A motorised pipe joint must hold its angle with the power off and no brake. This part drives its wheel.

All positions are along the part's axis from the middle of the mesh, positive toward the motor:
- Wheel: phosphor bronze, 58 teeth, normal module 1.5, pitch diameter 87.17 mm, at 55.585 mm centres, cut for a right-hand worm with 20° flanks. Ratio 58:1.
- Bearings: a 6201 from 31 to 41 takes thrust both ways; a 6900 from −25.5 to −19.5 must float.
- It goes in from the motor end through a 28 mm bore.
- A lip seal for a 12 mm shaft lies from 44 to 51.
- Beyond it, a gear or a sliding coupler of 8 mm bore drives on a flat, 7 mm across. The motor's shaft ends at 66.5.

Peak load is 52 N m at the wheel and 2.6 N m at the drive end. It runs in grease. Yearly need: 3,000.

The centres leave 2 × 55.585 − 87.17 = 24 mm for the pitch diameter. With one start the lead angle is asin(1.5/24) = 3.6°, so the worm locks itself while friction stays above 0.06.

Sliding contact on bronze wants a hard, smooth flank: 16MnCr5, turned, case hardened, with seats ground and flanks polished.

The thread is 34 mm long, about seven turns, and 27 mm over its tips, so it passes the 28 mm bore. Peak thrust is 52 N m / 43.6 mm = 1.2 kN. A 17 mm neck gives the 6201 its shoulder, and a circlip groove at 41 holds it from the other side. The tail's seat runs half a millimetre past its bearing, which leaves the worm room to float there. A 6900's bore is 9.992 to 10.000 mm, so a seat of 10.00 mm would have no play and could bind by up to 0.008 mm. The seat is therefore drawn at 9.985 mm and ground to 9.98 to 9.99 mm: with 0.002 to 0.020 mm of play, it slides.

The 12 mm seat continues under the lip seal. The drive end is 8 mm with a 13 mm long flat and stops at 66. Taken as a 7 mm round, because of the flat, it sees about 39 MPa in shear at 2.6 N m.

The model, in build123d:

```python
"""Worm."""

import math
from build123d import *

def cos(degrees):
    return math.cos(math.radians(degrees))


def tan(degrees):
    return math.tan(math.radians(degrees))


EDGE = 0.5  # lead-in chamfers
MODULE = 1.5
WORM_D, WORM_HALF, WORM_NECK, WORM_TAIL = 24, 17, 17, 13.5
LEAD_ANGLE = math.degrees(math.asin(MODULE / WORM_D))  # 3.6 degrees: the worm locks itself down to a friction of 0.06
LEAD = math.pi * MODULE / cos(LEAD_ANGLE)
FIXED_BEARING, FIXED_AT = (12, 32, 10), 31  # 6201
FREE_BEARING, FREE_AT = (10, 22, 6), -25.5  # 6900
CLIP_GROOVE = (11.5, 1.1)  # DIN 471 12 x 1
BARREL_END = 44
WORM_END = 66
WORM_FLAT = 13
WORM_SEAL = (12, 22, 7)  # DIN 3760
SHAFT_D = 8
SHAFT_FLAT = 7


def outline(corners):
    """A face from corners (x, y) or (x, y, radius)."""
    with BuildSketch(mode=Mode.PRIVATE) as sketch:
        with BuildLine():
            Polyline(*[c[:2] for c in corners], close=True)
        make_face()
        for x, y, *radius in corners:
            if radius and radius[0]:
                fillet(sketch.vertices().sort_by_distance((x, y, 0))[0], radius[0])
    face = sketch.sketch.face()
    return face if face.normal_at().Z > 0 else -face


def spin(outside, inside=(), at=Plane.XY, mode=Mode.ADD):
    """Revolves the profiles (diameter, z), both with z rising, about the plane's normal."""
    inside = inside or [(0, outside[0][1]), (0, outside[-1][1])]
    corners = [(p[0] / 2, *p[1:]) for p in [*outside, *inside[::-1]]]
    corners = [c for k, c in enumerate(corners) if c[:2] != corners[k - 1][:2]]
    revolve(at * (Plane.XZ * outline(corners)), Axis(at.origin, at.z_dir), mode=mode)


def barrel(d, low, high, edge=EDGE):
    return [(d - 2 * edge, low), (d, low + edge), (d, high - edge), (d - 2 * edge, high)]


def groove(land, size, at):
    return [(land, at), (size[0], at), (size[0], at + size[1]), (land, at + size[1])]


WORM_TIP, WORM_ROOT = WORM_D + 2 * MODULE, WORM_D - 2.5 * MODULE
WORM_SHAFT, CLIP_FROM, SEAL_LAND_END = SHAFT_D - 0.02, FIXED_AT + FIXED_BEARING[2], BARREL_END + WORM_SEAL[2] + 1
TAIL_SEAT = FREE_BEARING[0] - 0.015  # ground to 9.98 to 9.99, so that it slides in the 6900
FREE_END = FREE_AT + FREE_BEARING[2] + 0.5  # room for the tail to float
WORM_OUT = [*barrel(TAIL_SEAT, FREE_AT, 0)[:2], (TAIL_SEAT, FREE_END), (WORM_TAIL, FREE_END), (WORM_TAIL, -WORM_HALF), *barrel(WORM_TIP, -WORM_HALF, WORM_HALF, 2),
            (WORM_NECK, WORM_HALF), (WORM_NECK, FIXED_AT), (FIXED_BEARING[0], FIXED_AT), *groove(FIXED_BEARING[0], CLIP_GROOVE, CLIP_FROM), *barrel(FIXED_BEARING[0], 0, SEAL_LAND_END, 1)[2:],
            (WORM_SHAFT, SEAL_LAND_END), *barrel(WORM_SHAFT, 0, WORM_END)[2:]]
WORM_GAP = LEAD / 2 - 2.5 * MODULE * tan(20)  # width of the thread's floor
WORM_TURNS = 2 * math.ceil(WORM_HALF / LEAD + 0.5)

start, flank = -WORM_TURNS / 2 * LEAD, (WORM_TIP - WORM_ROOT + 1) / 2 * tan(20)
with BuildPart(mode=Mode.PRIVATE) as turn:
    gap = outline([(WORM_ROOT / 2, -WORM_GAP / 2), (WORM_TIP / 2 + 0.5, -WORM_GAP / 2 - flank), (WORM_TIP / 2 + 0.5, WORM_GAP / 2 + flank), (WORM_ROOT / 2, WORM_GAP / 2)])
    sweep(Plane.XZ * gap, Edge.make_helix(LEAD, LEAD, WORM_D / 2), is_frenet=True)
with BuildPart() as worm:
    spin(WORM_OUT, at=Plane.XY.rotated((0, 0, 100)))
    for k in range(WORM_TURNS):
        add(Pos(0, 0, start + k * LEAD) * turn.part, mode=Mode.SUBTRACT)
    with Locations((SHAFT_FLAT, 0, WORM_END)):
        Box(SHAFT_D, SHAFT_D, 2 * WORM_FLAT, mode=Mode.SUBTRACT)

result = worm.part
```
